The base cabinet of a robot cell needs members that join its front and rear uprights, at top and bottom on both sides. The uprights are 40 mm square steel tubes, 3 mm thick, standing 820 mm apart face to face. Outer faces must lie flush with theirs, because the table rests on the top pair and pads sit under the bottom pair. All these members are joined into one rigid frame and then painted.

A top member carries its share of table, guard and robot. Count on 1,000 N at its middle, with less than 1 mm of sag. Indoor use. We need 160 a year.

Flush faces on a 40 mm upright ask for a 40 mm square section, so I use the same 40 × 40 × 3 S235 tube. It is sawn square to 820 mm and welded between the uprights.

As a beam resting on its ends, it sees 1,000 × 820 / 4 = 205 N m at the middle. That is about 42 MPa, with 0.56 mm of sag; the welded ends make it stiffer still.

Welding closes both ends. One 5.5 mm hole in the middle of one wall lets the hot air out, which would otherwise blow through the last of the weld. It goes on the side that looks into the cabinet. There is nothing else to machine, so one saw stop and one drill jig make all four.

CAD program (CadQuery, mm):

```python
"""Side rail."""

import cadquery as cq

DEPTH = 900
TUBE, TUBE_WALL, TUBE_R = 40, 3, 4
BAY_D = DEPTH - 2 * TUBE


def square_tube(side, wall, radius, length):
    bore = side - 2 * wall
    outer = cq.Workplane("XY").box(side, side, length).edges("|Z").fillet(radius)
    inner = cq.Workplane("XY").box(bore, bore, length).edges("|Z").fillet(radius - wall)
    return outer.cut(inner)


rail = square_tube(TUBE, TUBE_WALL, TUBE_R, BAY_D)
rail = rail.faces(">Y").workplane(origin=(0, 0, 0)).hole(5.5, TUBE_WALL)  # vent for welding

result = rail
```
